Two sheet jaws of a hand clamp pivot on this part, and it also carries the clamp's torsion spring.

Distances are from the clamp's middle plane, the same on both sides:

- Upper jaw's ears: 27.5 to 30.5 mm.
- Lower jaw's ears: 24 to 27 mm.
- Spring arbor, a loose sleeve: out to 23.5 mm.

All their holes are 5.2 mm. The jaws swing 15° against each other at every membrane change.

The closed clamp loads the hinge most. Each jaw is pushed outward by 91 N at its fork and 230 N from the spring's leg, so the hinge holds about 320 N. The spring's two legs press 20.8 mm to either side of the middle, one on each jaw. The ears therefore share the load unevenly, and the spring tilts against its arbor, which loads the pin at the arbor's ends. There is hardly any force along the axis, but the part must not creep out. Hands pass close to both ends.

It is autoclaved at 134 °C or heated dry to 180 °C. The clamp should come apart for a new spring. Each unit has three clamps, which makes 2,400 a year.

A plain 5 mm pin turns freely in the 5.2 mm holes. I cut it from drawn 304 bar, so only the ends and two grooves need turning, and the steel withstands steam.

The spring's legs press off the middle, so one upper ear carries more than half: 91/2 + 230 × (29 + 20.8)/58 = 243 N. Its centre is 5.5 mm from the arbor's end, so the bending moment is at most 243 × 5.5 = 1,340 N·mm. On a 5 mm section that gives 1,340/12.3 = 109 MPa. Before it yields, even soft 304 bears 190 MPa cold and about 125 MPa at 200 °C, so the pin also holds at 180 °C.

A bought DIN 6799 clip at each end keeps the pin in place and comes off when the spring is changed. The grooves are 3.2 mm across and 0.65 mm wide for a 0.6 mm clip. They start 30.9 mm from the middle, outside the ears, so the thinned section carries none of the bending. This also leaves the pin about 0.9 mm of total end play.

Beyond each groove 1.5 mm of pin remains to back the clip. The length is then 66.1 mm, about 2.5 mm proud of each ear, with 0.5 mm chamfers for hands and assembly.

The part in CadQuery (millimetres):

```python
"""Hinge pin."""

import cadquery as cq

EDGE = 0.5
PIN_D = 5
PIN_TIP = 1.5
CLIP_BORE = 3.2
CLIP_T = 0.6
CLIP_PLAY = 0.05
UPPER_W = 61
GROOVE_Z = UPPER_W / 2 + 0.4
PIN_L = 2 * (GROOVE_Z + CLIP_T + CLIP_PLAY + PIN_TIP)

pin = cq.Workplane("XY").cylinder(PIN_L, PIN_D / 2).edges("%CIRCLE").chamfer(EDGE)

grooves = (
    cq.Workplane("XZ")
    .pushPoints(
        [
            ((CLIP_BORE + PIN_D) / 2, side * (GROOVE_Z + (CLIP_T + CLIP_PLAY) / 2))
            for side in (-1, 1)
        ]
    )
    .rect(PIN_D, CLIP_T + CLIP_PLAY)
    .revolve(360, (0, 0, 0), (0, 1, 0))
)

result = pin.cut(grooves)
```
